Inside an underwater gripper, flat links pull each jaw shut from a push rod: two links per jaw, one on either side, between 5 mm stainless pins 16.6 mm apart. The rod pulls with up to 1,400 N, and with the jaws wide open the angle raises this to 970 N in each link. Between the 6 mm thick jaw and the fork's cheek there are 5.7 mm on each side, in which two links lie side by side next to the pins' heads and clips; everything turns wet, without grease, in 480 links a year.

Two links and a pin's end must share 5.7 mm, so a link can be only 1.5 mm thick. With 10.5 mm of width round a 5 mm hole, the narrowest section is 5.5 x 1.5 = 8.25 mm², and 970 N gives 118 MPa. The pin presses on the hole with 970 / (5 x 1.5) = 129 MPa.

Nickel silver carries that and resists sea water. It also runs on stainless pins without seizing, which a stainless link might do when dry of grease.

The outline is a plain slot with 5.25 mm ends, laser cut from sheet and tumbled to take off the burrs. The holes are reamed afterwards, because a laser's edge is too rough for a turning joint, and play here would show at the jaw's tips several times over. The link is the same from both faces, so it can't be fitted wrongly.

CAD program (CadQuery, mm):

```python
"""Link."""

import math
import cadquery as cq

JAW_X = -232
JAW_Z = 18
JAW_ARM = (-22, -2.5)
ROD_PIN_X = -248
LINK_T = 1.5
LINK_R = 5.25
LINK_PIN_D = 5
LINK_X, LINK_Z = JAW_X + JAW_ARM[0], JAW_Z + JAW_ARM[1]
LINK_L = math.hypot(LINK_X - ROD_PIN_X, LINK_Z)

result = (
    cq.Workplane("XY")
    .center(LINK_L / 2, 0)
    .slot2D(LINK_L + 2 * LINK_R, 2 * LINK_R)
    .extrude(LINK_T)
    .faces(">Z")
    .workplane(origin=(0, 0, LINK_T))
    .pushPoints([(x, 0) for x in (0, LINK_L)])
    .hole(LINK_PIN_D)
)
```
